This plate turns the column of a water-driven toy arm. Take the swing axis as datum, x to the rear, y to the far side.

An M3 screw passes through the axis. The column's two feet, each 20 mm long in x and 2.5 mm thick, stand in the plate at y = ±10.65. Screws of 2.5 mm hold the column down at y = ±15.6 and must grip here.

The swing ram acts on a 3 mm tapping screw at (0, -28.5), 5.8 mm above the plate, with up to 26 N. The screw has to hold in this plate. On its way it also bites a plywood pad, 8 mm across and 2.5 mm thick, that lies on the lug under the ram's clevis. The ram's thumb disc is 11.1 mm across and 1.6 mm thick. It stands 8.5 mm from that screw, and swings about it from 56° on the near side of the x direction to 19° on the far side. Its rim passes only 0.25 mm above the plate's upper face, so keep wood from under it.

A 50 mm disc carries the column, and a lug 12 mm wide carries the ram's screw out to 28.5 mm. Both are one piece of 2.5 mm plywood, cut by laser, so no joint lies between lug and disc.

The thumb disc decides the lug's outline. With only 0.25 mm below its rim, a little sag would make it scrape. The lug therefore ends in a 6 mm radius about the screw, inside the thumb disc's 8.5 mm circle. At the 19° end the disc comes back towards the plate's rim, so a notch of 2.5 mm radius at (8.5, -25) clears the wood there.

The ram's screw forms its thread in a 2.2 mm hole, and the column's screws in 1.8 mm holes. The ram tilts its screw with 26 x (5.8 + 1.25) = 183 N mm about the plate's middle. At about 30 N/mm² of bearing, 2.5 mm of plywood resists only 30 x 3 x 2.5² / 4 = 141 N mm, so the plate alone would let the screw lean. The pad resists as much again, if it is held tight against the lug while the screw is driven. The slots for the feet are 20.25 x 2.75 mm, 0.25 mm over the feet each way. The centre hole is 3.2 mm.

The part in CadQuery (millimetres):

```python
"""Turntable. Its lug is round about the crank pin, inside the way of the swing ram's thumb disc."""

import cadquery as cq

PLY = 2.5  # laser-grade basswood plywood; it varies by 0.2, and the slots are cut to each batch as measured
FIT = 0.25  # play of a tab that screws hold in its slot
SLOT = PLY + FIT
RUN = 0.1  # between faces that turn on each other, set by their screw
PIVOT_HOLE = 3.2
CRANK_PILOT, PILOT = 2.2, 1.8  # tapping screws of 3 and 2.5 form their own thread, and its grip locks them
DISC_D = 50
CRANK, LUG_W = 28.5, 12
RELIEF_Y, RELIEF_R = 25, 2.5  # the swing ram's thumb disc passes round the lug and through this notch
BARREL_GAP = 13.6  # between the two plates that hold a ram by its flange
FOREARM_GAP = BARREL_GAP + 2 * PLY  # a cradle fills it
COLUMN_GAP = FOREARM_GAP + 2 * RUN
COLUMN_BASE_W = 20
FOOT_SCREW_Y = 15.6
SIDE_Y = (COLUMN_GAP + PLY) / 2

lug = (
    cq.Workplane("XY")
    .center(0, -CRANK / 2)
    .slot2D(CRANK + LUG_W, LUG_W, 90)
    .extrude(PLY)
)

table = (
    cq.Workplane("XY")
    .circle(DISC_D / 2)
    .extrude(PLY)
    .moveTo(LUG_W / 2 + RELIEF_R, -RELIEF_Y)
    .circle(RELIEF_R)
    .cutBlind(PLY)
    .union(lug)
    .faces(">Z")
    .workplane(origin=(0, 0, PLY))
    .pushPoints([(0, 0)])
    .hole(PIVOT_HOLE)
    .pushPoints([(0, -CRANK)])
    .hole(CRANK_PILOT)
    .pushPoints([(0, -SIDE_Y), (0, SIDE_Y)])
    .rect(COLUMN_BASE_W + FIT, SLOT)
    .cutThruAll()
    .pushPoints([(0, -FOOT_SCREW_Y), (0, FOOT_SCREW_Y)])
    .hole(PILOT)
)

result = table
```
